Wires cross a robot joint through its hollow motor shaft, which turns at 3,000 rpm and has an 18 mm bore, and they need a guard that moves with the joint's output instead. The guard is fixed in a 17 mm socket, 8 mm deep, in the output flange; measured from that socket's floor, a ball bearing of 17 mm bore steadies it from 100.8 to 104.8 mm, and an encoder hub of 17 mm bore sits from 105.6 to 111.6 mm, locked by a small set screw. Five bus wires, two of them AWG18, or seven thinner ones must lie inside with enough slack to take 175° of turn each way. We need 3,000 a year.

The bearing and the shaft leave little choice outside: 17 mm, with 0.5 mm of air to the spinning bore. All the freedom is in the wall, and every tenth saved goes to the wires. A 0.9 mm wall leaves a 15.2 mm bore, in which the wires can lie loose and twist.

Stainless 304 tube is stiff enough at that wall and needs no coating, which would spoil the fit. It is sawn to 111.6 mm and ground outside, because bearing and hub slide on with only 0.01 to 0.02 mm of play.

A flat 0.2 mm deep runs along the last 5 mm. The encoder hub's set screw bears on it, so the hub can't turn, and the burr it raises stays below the round surface. The flat is long enough for the hub to be moved to its height before it is locked. The other end is plain, for bonding.

At the encoder end the live wires come out and rub on the bore's rim as the joint turns, and a sharp rim could cut their insulation. So that rim is rounded to 0.3 mm and smoothed; even under the flat, where the wall is 0.7 mm, this leaves 0.4 mm of end face.

The model, in build123d:

```python
"""Large cable tube. z is measured from the joint's seam, so the floor of the tube's socket lies at z = 2."""

from dataclasses import dataclass
from math import pi
from build123d import *

CLOSE = 0.01  # play of the registers that centre the motor in its reducer, and of the cable tube in its bearing
SEAM = 0.5  # gap between links that turn on each other


@dataclass
class CodeRing:
    """An absolute encoder's magnet ring, as radii. Its reader's pole width and the count of pole pairs set the master track; the nonius track lies inside it"""

    reader: str
    pairs: int
    pole: float
    track_pitch: float
    inner: float
    outer: float

    @property
    def reader_at(self):
        return self.pairs * self.pole / pi - self.track_pitch / 2


RING_44 = CodeRing("iC-MU200", 32, 2, 4, 15, 22)
RING_65 = CodeRing("iC-MU150", 64, 1.5, 3.6, 25, 32.5)


class Joint:
    """Sizes of a joint, as radii unless named _d. z runs from the seam to the cap, x along the branch."""

    ring_height, cap_wall, cap_gap = 2, 2, 0.25
    ring_spigot, ring_wall, ledge, mouth_wall = 6, 2.5, (2.5, 1), 2  # the cap ring's threaded spigot, the ledge under its cap, and the housing round its thread
    cap_cord, cap_groove = 1.5, (2, 1.2)  # the cap ring's O-ring; width and depth of its gland
    groove_z, groove_width, groove_depth = 0.8, 3, 2  # of the seam seal
    stretch, lip = 0.4, 0.7  # how far the groove widens that seal, and how far the skirt then bends its lip
    magnet, reader_gap, hub_gap, hub_web, casing_lip, tail_width = 1, 1.4, 0.8, 1.5, 1.4, 4
    board_thickness, dowel_d, dowel_length, set_screw = 1.6, 3, 12, (2.5, 3)
    flange, gear_spigot, collar_recess, tube_wall, tube_flat, bridge = 2, 2, 0.25, 0.9, 0.2, 1.5
    cord, cord_groove = 1, (1.5, 0.75)  # the reducer's O-rings; width and depth of their grooves
    torque_constant = 0.16  # N m for each ampere in the windings; 3500 rpm idle on 48 V

    def __init__(j):
        j.inside = j.radius - j.wall
        j.top = j.length - j.ring_height
        j.cap_thread = j.radius - j.mouth_wall  # M112 x 1
        j.cap_land, j.cap_thread_depth = j.cap_thread + 0.2, j.ring_spigot + 0.5
        j.cap_groove_root = j.cap_land - j.cap_groove[1]
        j.collar = j.skirt - SEAM
        j.gear_step = j.gear_z + j.spline_height
        j.plate_z = j.gear_z + j.gear_length
        j.casing_z = j.plate_z + j.flange
        j.bulkhead_z = j.casing_z + j.casing_flange
        j.screw_z = j.bulkhead_z + j.bulkhead
        j.front_z = j.casing_z + j.spigot - j.bearing_width
        j.seal_z = j.front_z - 0.2 - j.seal_width
        j.stack_z = j.casing_z + j.spigot + 0.5 + j.winding
        j.rear_z = j.stack_z + j.stack + j.winding + 0.5
        j.brake_z = j.rear_z + j.bearing_width + 2
        j.washer_z = j.brake_z - j.casing_lip - j.washer
        j.rear_bearing_z = j.washer_z - j.bearing_width
        j.brake_top = j.brake_z + j.brake_height
        j.board_z = j.brake_z + j.standoff
        j.board_top = j.board_z + j.board_thickness
        j.bridge_z = j.board_top + j.spacer
        j.magnet_z = j.board_z - j.reader_gap - j.magnet
        j.hub, j.hub_z, j.hub_screw_z = j.shaft + 2.5, j.brake_top - 0.8, j.brake_top + 1.4
        j.hub_top = j.magnet_z - 1 - j.hub_gap
        j.shaft_end = j.hub_top - j.tail_width
        j.nose = j.shaft - 1.5
        j.nose_seat, j.nose_z = j.nose + 3, j.gear_z - j.seal_width
        j.mouth_z = j.seat_z - j.seal_width
        j.tube_z = j.mouth_z + 1
        j.tube_end = j.magnet_z + 5
        j.bore, j.boss = j.tube - j.tube_wall, j.tube + 2.5
        j.lead_z = j.rear_z - j.winding / 2 - 0.5


class Large(Joint):
    """J1 to J3."""

    name = "Large"
    radius, length, axis_z, branch, blend, cap = 58, 139, 74, 66, (7, 3), 49
    wall, skirt, seat, skirt_play, seat_z, collar_height = 4, 55.5, 49, 0.08, 5, 19
    collar_screw, collar_screw_z, collar_angles, key = (5, 16), 10.5, [22.5 * k for k in range(16) if k % 4], (5, 12)
    gear_size, gear, spline, gear_z, spline_height, gear_length = 25, 55, 42.5, 14, 12, 34
    flexspline, race, gear_pilot, gear_seal, output_seal, wave_width = 31, 42, 42, 45, 33.5, 10
    output_circle, output_count, output_screw = 38.5, 16, (4, 16)
    fixed_circle, fixed_count, fixed_screw, module_screw = 50, 12, (4, 25), (4, 25)
    casing_flange, bulkhead, spigot, casing = 7.5, 6, 2, 45
    stator, air_gap, stack, winding, lead_d = 42.5, 28.5, 16, 4.5, 6
    bearing, shaft, bearing_seat, bearing_width, inner_ring = 6805, 12.5, 18.5, 7, 14.4
    washer, washer_free, preload = 1.1, 2.5, 195  # fitted and free height, and newtons
    seal_seat, seal_width, rotor_seat, tube, tail_bearing, tail_seat = 16, 4, 14, 8.5, 6703, 11.5
    brake, brake_height, brake_circle, brake_screw = 37, 13, 33, (3, 20)
    standoff, standoff_circle, board_screw, board, board_flat, spacer = 24, 41.5, (3, 6), 49, 44, 10
    output_ring, motor_ring = RING_44, RING_65
    sockets = {"shaft": (0, 37.5, 180), "branch": (37.5, 0, 90), "motor": (-37.7, 0, 90), "brake": (0, -38, 0), "wrist": (15, -35, 0)}  # x, y and turn on the board
    rated, peak, motor_torque, brake_torque = 87, 150, 1.8, 1.8


LARGE = Large()
UP = (Align.CENTER, Align.CENTER, Align.MIN)


def chamfered(corners):
    """The outline through corners (r, z) or (r, z, chamfer)."""
    points = []
    for before, corner, after in zip([corners[-1], *corners], corners, [*corners[1:], corners[0]]):
        here = Vector(corner[:2])
        ends = [here + (Vector(p[:2]) - here).normalized() * corner[2] for p in (before, after)] if corner[2:] else [here]
        points += [(p.X, p.Y) for p in ends]
    return points


def section(corners):
    with BuildSketch(Plane.XZ) as sketch:
        with BuildLine():
            Polyline(*chamfered(corners), close=True)
        make_face()
    return sketch.sketch


def band(inner, outer, z0, z1):
    return [(inner, z0), (outer, z0), (outer, z1), (inner, z1)]


j = LARGE

with BuildPart() as tube:
    revolve(section(band(j.bore, j.tube - CLOSE / 2, j.tube_z, j.tube_end)), Axis.Z)
    fillet(tube.edges().group_by(Axis.Z)[-1].sort_by(SortBy.RADIUS)[0], 0.3)  # the wires rub on this rim, so it is also smoothed
    with Locations((0, j.tube - j.tube_flat + 1, j.magnet_z)):  # flat for the encoder hub's set screw
        Box(2 * j.tube, 2, j.tube_end - j.magnet_z, align=UP, mode=Mode.SUBTRACT)

result = tube.part
```
